Please draw the keeper that stops a loader's hinge pins from turning in their lugs or working out sideways. The same piece must suit ten joints per machine, 600 a year.

From the pin's centre: the pin is 25 or 30 in diameter and ends at the lug's outer face in a spigot 20 in diameter and 10 long. The spigot is alloy steel 42CrMo4, not yet hardened when you get it. The lug is flat, with a radius of at least 32 round the pin. It has an M8 thread 40 from the centre, with at least 14 mm of lug around that. The lug is 10 thick and the bolt is an M8 × 16.

A dry, gritty pin can drag round with up to 95 N m. Crews remove pin and keeper together with one spanner, and their hands are near the edges.

The bolt sits 40 mm out, so 95 N m puts 2.4 kN on it. That is a light load for a 6 mm plate, and S235 is enough. It also welds readily, but the pin's 42CrMo4 does not: beside a cold weld it hardens and can crack. So the pin is heated to about 300 °C first, welded with low-hydrogen filler and cooled slowly. The pair is then hardened together, and the mild steel stays soft.

The shape is a taut outline round two circles: radius 25 at the pin and 13 at the bolt. The large end laps a 30 mm pin's bore by 10 all round, so the pin can't pass inward. Both ends stay inside the lug's outline, where nothing catches on them.

The 20.3 hole locates on the spigot, which stands 4 proud for the weld. The 9 mm hole gives the M8 some float. With 6 mm under its head, the bolt has the lug's full 10 mm of thread.

Flat and small, it is laser-cut and then tumbled to take off the sharp edges.

The part in FreeCAD (millimetres):

```python
"""Pin flag."""

import math
import FreeCAD as App
import Part
from FreeCAD import Vector

LOBE_R = 14
PIN_SPIGOT_D = 20
FLAG_T, FLAG_R, FLAG_L = 6, 25, 40
CLEAR = {3: 3.4, 4: 4.5, 5: 5.5, 6: 6.6, 8: 9, 10: 11, 12: 13.5}


def polar(centre, r, angle):
    return Vector(centre[0] + r * math.cos(math.radians(angle)), centre[1] + r * math.sin(math.radians(angle)), 0)


def wrap(a, b):
    """The face inside a taut line round circles a and b (x, y, r), with b on the +x side of a."""
    tangent = math.degrees(math.acos((a[2] - b[2]) / (b[0] - a[0])))
    a_top, a_far, a_bottom = [polar(a, a[2], angle) for angle in (tangent, 180, -tangent)]
    b_bottom, b_far, b_top = [polar(b, b[2], angle) for angle in (-tangent, 0, tangent)]
    edges = [
        Part.Arc(a_top, a_far, a_bottom).toShape(),
        Part.LineSegment(a_bottom, b_bottom).toShape(),
        Part.Arc(b_bottom, b_far, b_top).toShape(),
        Part.LineSegment(b_top, a_top).toShape(),
    ]
    return Part.Face(Part.Wire(edges))


def holes(d, *spots):
    """Cutters for round holes through the flag."""
    return [Part.makeCylinder(d / 2, FLAG_T + 2, Vector(x, y, -1)) for x, y in spots]


part = wrap((0, 0, FLAG_R), (FLAG_L, 0, LOBE_R - 1)).extrude(Vector(0, 0, FLAG_T))
part = part.cut(holes(PIN_SPIGOT_D + 0.3, (0, 0)) + holes(CLEAR[8], (FLAG_L, 0)))

result = part
Part.show(result)
```
